At the cable end of a powered conveyor roller, a cap closes the 48.6 mm tube and carries it on a ball bearing, turning at about 136 rpm with up to 300 N of goods standing over that end. Measured inward from the tube's end face, the tube has a 46 mm seat 10 mm deep, and the bearing, 28 mm outside and 8 mm wide with a 17.1 mm inner ring, starts at 1 mm and must be held both ways along the axis without losing its running clearance. A standing 15 mm shaft passes through, with a 22 mm collar whose inner face is 3.6 mm outside the tube, and the motor's 44 mm flange begins 17.5 mm inside; the gap at the shaft has to keep out dust and splashes, and 20,000 caps are made a year.

The cap has to grip the tube hard and yet leave the bearing its running clearance. So it has two separate rings on one 2.5 mm web: a 46.08 mm spigot pressed into the tube, and a bearing boss that stands free inside it with a gap of 4 to 5 mm. Little of the squeeze on the spigot reaches the boss.

At 20,000 a year I die cast it in A380, with 3° draft on the walls between the rings, and turn the spigot, seat and groove.

The bearing seat is 0.015 mm tight. A shoulder with a 24 mm opening backs the outer ring and clears the 17.1 mm inner ring. A 1.3 mm groove behind the bearing takes a circlip, so the bearing is held both ways.

The shaft hole is 15.5 mm, a gap of 0.25 mm all round. The flange is 3 mm thick with a rounded edge, which leaves 0.6 mm to the standing collar that covers the gap.

The model, in CadQuery:

```python
"""Cable cap."""

from math import radians, tan
import cadquery as cq

CAP_PRESS = 0.08
BORE_PRESS = 0.015
WALL = 2.5
BOSS_WALL = 2
ROUND = 1
DRAFT = 3
CHAMFER, LEAD, LEAD_DROP = 0.5, 1, 0.3
BEARING_D, BEARING_WIDTH = 28, 8  # ball bearing 6001-2RS C3
CLIP_GROOVE, CLIP_SLOT = 29.4, 1.3
TUBE_D = 48.6
CAP_T, CAP_EDGE = 3, 2
CAP_SEAT, CAP_IN, DUST_GAP, BEARING_AT, SHOULDER = 46, 9, 0.25, 1, 2
WAIST_D = 15
LAND = 2
REAR_SHIELD_AT = BEARING_AT + BEARING_WIDTH
CABLE_BOSS_AT = REAR_SHIELD_AT + CLIP_SLOT + LAND


def lean(height, angle=DRAFT):
    return height * tan(radians(angle))


def half_section(*corners):
    """The face to revolve about z: corners (r, z), or (r, z, fillet)."""
    points = [c[:2] for c in corners]
    section = cq.Sketch().polygon(points + points[:1])
    for r, z, radius in (c for c in corners if len(c) == 3):
        section.reset().vertices(cq.selectors.NearestToPointSelector((r, z, 0))).fillet(radius)
    return section.reset()


shaft_d = WAIST_D
top = CABLE_BOSS_AT

rim, seat, floor = (CAP_SEAT + CAP_PRESS) / 2, (BEARING_D - BORE_PRESS) / 2, WALL - CAP_T
body = cq.Workplane("XZ").placeSketch(half_section(
    (0, -CAP_T), (TUBE_D / 2 - lean(CAP_T), -CAP_T, CAP_EDGE), (TUBE_D / 2, 0),
    (rim, 0), (rim, CAP_IN - LEAD), (rim - LEAD_DROP, CAP_IN), (rim - WALL + lean(CAP_IN - floor), CAP_IN),
    (rim - WALL, floor, ROUND), (seat + BOSS_WALL + lean(top - floor), floor, ROUND), (seat + BOSS_WALL, top), (0, top),
)).revolve(360, (0, 0, 0), (0, 1, 0))

# bearing seat, relieved for the inner ring
pocket = cq.Workplane("XZ").placeSketch(half_section(
    (0, floor), (seat - SHOULDER - lean(BEARING_AT - floor), floor, ROUND), (seat - SHOULDER, BEARING_AT), (seat, BEARING_AT),
    (seat, top - CHAMFER), (seat + CHAMFER, top), (0, top),
)).revolve(360, (0, 0, 0), (0, 1, 0))

# DIN 472 groove
groove = cq.Workplane("XY", origin=(0, 0, REAR_SHIELD_AT)).circle(CLIP_GROOVE / 2).extrude(CLIP_SLOT)

result = (
    body.cut(pocket).cut(groove)
    .faces("<Z").workplane(origin=(0, 0, 0)).hole(shaft_d + 2 * DUST_GAP)
)
```
